A robot's wrist turns its tool plate through 90 degrees. Two equal side pieces join the turning shaft to that plate, one at each shaft end. Design one; we need 800 a year.

Datum: the shaft's axis and the wrist's middle plane. Measured from the middle plane, the shaft has an 8.96 mm square from 13.5 to 25.5, its corners rounded off at 12 mm diameter, with an M5 thread in its end. The bearing's inner ring, 15.8 mm outside, ends at 14 and has to be held there. The fixed housing ends at 15, with a 20 mm opening round the shaft.

The tool plate's flat back lies 30 mm from the axis. It is 52 mm wide, and the side pieces may not stand out beyond it.

The torque to design for is 65 N m, in an emergency stop with a full gripper. Both pieces share it.

Torque goes in through the square and out through the tool plate's back, so each piece is a flat lever 10 mm thick. It fills the space from 16 to 26 mm, which leaves 1 mm to the housing and ends flush with the tool plate. It is milled from aluminium, with a pilot hole that is then broached to a 9 mm square.

The shaft's rounded corners leave flats 8 mm wide. If one piece had to carry all 65 N m, the pressure on the square would be about 3 × 65,000 / (8² × 11.5) = 265 N/mm². Shared, it is half that, about 132 N/mm², so aluminium is enough.

A round boss, 15.5 mm across and 2 high, reaches through the housing's opening and touches only the bearing's inner ring. A washer and the M5 screw on the shaft's end clamp it there.

The lever is 40 mm wide at the tool plate, where two M4 threads 26 mm apart resist tilting. It narrows to a rounded end behind the shaft.

CAD program (FreeCAD, mm):

```python
"""Cheek."""

import math
import FreeCAD as App
import Part
from FreeCAD import Vector

X, Y, Z = Vector(1, 0, 0), Vector(0, 1, 0), Vector(0, 0, 1)
PITCH = {4: 0.7}

FLIP_FACE = 14
FLIP_BEARING = (12, 24, 6)
FLIP_SQUARE = 9
FLIP_SEAT = (FLIP_FACE / 2 + 1, FLIP_FACE / 2 + 1 + FLIP_BEARING[2])  # the bearings, from the middle
TOOL_W = 52
TOOL_BACK = 30
CHEEK_T, CHEEK_R, CHEEK_HALF = 10, 14, 20
BOLT_D, BOLT_LENGTH, BOLT_GRIP = 4, 25, 15
TOOL_BOLTS = [Vector(-TOOL_BACK, y, (TOOL_W - CHEEK_T) / 2) for y in (-13, 13)]


def tapped(spot, d, length, grip):
    """A blind thread along X for a screw, with the core hole three pitches deeper."""
    depth = math.ceil(length - grip + 2 * PITCH[d])
    deeper = 3 * PITCH[d]
    thread = Part.makeCylinder(d / 2, depth, spot, X)
    core = Part.makeCylinder(core_of(d) / 2, depth + deeper, spot, X)
    return thread.fuse(core)


def core_of(d):
    return math.ceil((d - PITCH[d]) * 10 - 1e-6) / 10


inner = TOOL_W / 2 - CHEEK_T
corners = [
    Vector(-TOOL_BACK, -CHEEK_HALF, inner),
    Vector(CHEEK_R, 2 - CHEEK_R, inner),
    Vector(CHEEK_R, CHEEK_R - 2, inner),
    Vector(-TOOL_BACK, CHEEK_HALF, inner),
]
part = Part.Face(Part.makePolygon(corners + corners[:1])).extrude(Z * CHEEK_T)
nose = [e for e in part.Edges if e.BoundBox.ZLength > CHEEK_T / 2 and abs(e.CenterOfMass.x - CHEEK_R) < 1e-4]
part = part.makeFillet(12, nose)

collar = Part.makeCylinder(15.5 / 2, inner - FLIP_SEAT[1], Vector(0, 0, FLIP_SEAT[1]))  # bears on the bearing's inner ring
part = part.fuse(collar).removeSplitter()

square = Part.makeBox(FLIP_SQUARE, FLIP_SQUARE, TOOL_W, Vector(-FLIP_SQUARE / 2, -FLIP_SQUARE / 2, 0))
part = part.cut(square)
for spot in TOOL_BOLTS:
    part = part.cut(tapped(spot, BOLT_D, BOLT_LENGTH, BOLT_GRIP))

result = part.removeSplitter()
Part.show(result)
```
